Two of these carry a loaded pool caddy over paving and lawn, 40,000 a year.
- Rolling diameter: 178 mm, because the axle height is set.
- Hub rim, measured from its inboard edge: 133.4 mm across there, growing to 134.4 mm at 40.5 mm, where a bead 136.4 mm across and 1 mm wide follows.
- The housing's wall is 5 mm inboard of the rim's edge.
- Load: robot, supply, cable and caddy weigh 17 kg, all on two wheels when tipped, so 85 N each and about twice that off a kerb.
- It must not creep or come off the hub, and it goes on without glue.
- Sun, chlorinated splashes, 5 to 40 °C.
- It should run quietly on stone.

A solid ring of this size would be about 23 mm thick and hold some 450 cm3: costly, and slow to cool in the mould. So the tyre is a ribbed shell of TPE, open on its inboard side, with less than half of that material.

The tread is 4 to 5 mm thick at 178 mm diameter. An inner sleeve of about 4 mm grips the hub, and an end wall joins the two on the outer side. Twelve ribs 3.4 mm thick stand between sleeve and tread and pass the load to the hub.

The bore is 131.6 mm at the inboard edge and slightly less outboard. It is therefore stretched on to the rim by 0.9 to 1.8 mm in radius, and that grip stops creep. Its outer end stops against the hub's bead, so it cannot come off outward. Inward only the grip holds it, on a rim that narrows that way; should it walk, the housing's wall stops it within about 5 mm, where it would rub but stay on the hub. So it needs no glue. All hollows open to one side, so the mould needs no slides.

CAD program (CadQuery, mm):

```python
"""Tyre. Z runs along the axle, outward from the caddy's middle; the hub rim's inboard edge lies at Z = 178."""

import math
import cadquery as cq

SLIGHT = 0.5
WHEEL_R = 89
WHEEL_Y = 221
WHEEL_W = 43
HUB_R = 67


def tan(degrees):
    return math.tan(math.radians(degrees))


inboard, shoulder = WHEEL_Y - WHEEL_W, WHEEL_Y - 7

rib_length = WHEEL_R - HUB_R - 4
rib_height = shoulder - 0.5 - (inboard + 2)
narrowing = 2 * rib_height * tan(SLIGHT)
rib = (
    cq.Workplane("XY", origin=((HUB_R + WHEEL_R) / 2, 0, shoulder - 0.5))
    .rect(rib_length, 3.4)
    .workplane(offset=-rib_height)
    .rect(rib_length - narrowing, 3.4 - narrowing)
    .loft(ruled=True)
)

tyre = (
    cq.Workplane("XZ")
    .polyline([
        (HUB_R - 1.2, inboard), (HUB_R + 2.8, inboard), (HUB_R + 3.4, shoulder - 1),
        (WHEEL_R - 5, shoulder - 3), (WHEEL_R - 4.2, inboard), (WHEEL_R, inboard),
        (WHEEL_R - 0.5, shoulder), (HUB_R - 1.6, WHEEL_Y - 2.5),
    ])
    .close()
    .revolve(360, (0, 0), (0, 1))
    .edges(cq.selectors.RadiusNthSelector(-2))  # the outer shoulder
    .fillet(2.5)
)
for k in range(12):
    tyre = tyre.union(rib.rotate((0, 0, 0), (0, 0, 1), 30 * k))

result = tyre
```
